- Lets a fork light sensor count a robot wheel's turning, in steps of at most 12 mm of travel. The tyre is 67 mm across.
- Datum: a shoulder on the wheel's shaft; distances run toward the shaft's end.
- Shaft: 5.4 mm with flats 3.7 mm apart, 8.5 mm long from the shoulder, held to 0.04 mm each way. The part must push on and stay without glue.
- The gearbox's face is 0.5 mm behind the datum.
- Deck: its underside is 11.5 mm above the axis, with an opening 20 mm long from 3.85 to 10.35 mm.
- Sensor: it comes down through the deck. Its 5 mm gap lies from 4.6 to 9.6 mm, and a 4.5 mm leg stands on each side. The beam crosses about 9 mm from the axis.
- Between steps the beam must be cut completely.
- 200 rpm, almost no load.

A turn is 210 mm of travel, so 12 mm needs at least 18 openings. I take 20 slots, or 10.5 mm a step. They are 1.3 mm wide and 3.6 mm long, centred at a radius of 9.2 mm, where the beam crosses. Black ABS blocks the light between them.

The disc is 25.5 mm across and 2.6 mm thick. A hub of 5.5 mm stops on the shoulder and puts the disc inside the sensor's gap, 0.9 mm from the nearer leg. That leaves 6 mm to the gearbox for that leg. Set by eye, a flat disc could rub.

The bore has 0.1 mm of play on the shaft. Six small V ribs near the outer face are 0.1 mm tight, and their tips crush as the disc goes on. This forgives the tolerances of both mouldings.

CAD program (CadQuery, mm):

```python
"""Encoder disc. Its hub's end lies on z = 0."""

import math
import cadquery as cq

DRAFT = 0.6  # degrees, on moulded walls
LEAD_IN = 0.3
SHAFT_D = 5.4
SHAFT_FLATS = 3.7
SEAT_PLAY = 0.1
GRIP = 0.1
CRUSH_RIB_TIP = 0.05
CRUSH_RIB_X = 1.1
DISC_D, DISC_T = 25.5, 2.6
DISC_SLOTS, DISC_SLOT_R, DISC_SLOT_L, DISC_SLOT_W = 20, 9.2, 3.6, 1.3
DISC_HUB_D, DISC_HUB_L = 8, 5.5  # it stops on the shaft's shoulder, with the disc in the plate's opening


def lean(height, degrees=DRAFT):
    return height * math.tan(math.radians(degrees))


def double_d(workplane, diameter, flats):
    r, y = diameter / 2, flats / 2
    x = math.sqrt(r**2 - y**2)
    return (
        workplane.moveTo(-x, -y)
        .lineTo(x, -y)
        .threePointArc((r, 0), (x, y))
        .lineTo(-x, y)
        .threePointArc((-r, 0), (-x, -y))
        .close()
    )


def hub_seat(workplane, growth=0):
    """The seat's outline, with its walls moved outwards by growth."""
    play = SEAT_PLAY + 2 * growth
    return double_d(workplane, SHAFT_D + play, SHAFT_FLATS + play)


def crush_ribs(workplane, length):
    """V ribs of 90 degrees in a hub's seat, rooted in its wall: two on each flat of the shaft, one on each round. Their tips follow the shaft."""
    tip, root = CRUSH_RIB_TIP / 2, SEAT_PLAY + GRIP
    rib = workplane.polyline([(-tip, 0), (root, -tip - root), (root, tip + root)]).close().extrude(length)
    flat_rib = rib.rotate((0, 0, 0), (0, 0, 1), 90).translate((0, (SHAFT_FLATS - GRIP) / 2, 0))
    side = (
        rib.translate(((SHAFT_D - GRIP) / 2, 0, 0))
        .union(flat_rib.translate((CRUSH_RIB_X, 0, 0)))
        .union(flat_rib.translate((-CRUSH_RIB_X, 0, 0)))
    )
    ribs = side.union(side.rotate((0, 0, 0), (0, 0, 1), 180))
    return ribs.cut(double_d(workplane, SHAFT_D - GRIP, SHAFT_FLATS - GRIP).extrude(length))


def level(z):
    return cq.Workplane("XY", origin=(0, 0, z))


disc = (
    cq.Workplane("XZ")
    .polyline(
        [
            (0, 0),
            (DISC_HUB_D / 2, 0),
            (DISC_HUB_D / 2 + lean(DISC_HUB_L, 1), DISC_HUB_L),
            (DISC_D / 2, DISC_HUB_L),
            (DISC_D / 2, DISC_HUB_L + DISC_T),
            (0, DISC_HUB_L + DISC_T),
        ]
    )
    .close()
    .revolve(360, (0, 0), (0, 1))
)
slots = (
    level(DISC_HUB_L)
    .polarArray(DISC_SLOT_R, 0, 360, DISC_SLOTS)
    .rect(DISC_SLOT_L, DISC_SLOT_W)
    .extrude(DISC_T)
)
disc = disc.cut(slots)

# The seat is straight in the disc and widens towards the hub's end
disc = disc.cut(hub_seat(level(DISC_HUB_L)).extrude(DISC_T))
hub_end = hub_seat(level(0), lean(DISC_HUB_L))
disc = disc.cut(hub_seat(hub_end.workplane(offset=DISC_HUB_L)).loft(combine=False))
disc = (
    disc.faces("<Z")
    .edges(cq.selectors.BoxSelector((-3, -3, -1), (3, 3, 1), boundingbox=True))
    .chamfer(LEAD_IN)
)

disc = disc.union(crush_ribs(level(DISC_HUB_L + DISC_T), LEAD_IN - DISC_T))

result = disc
```
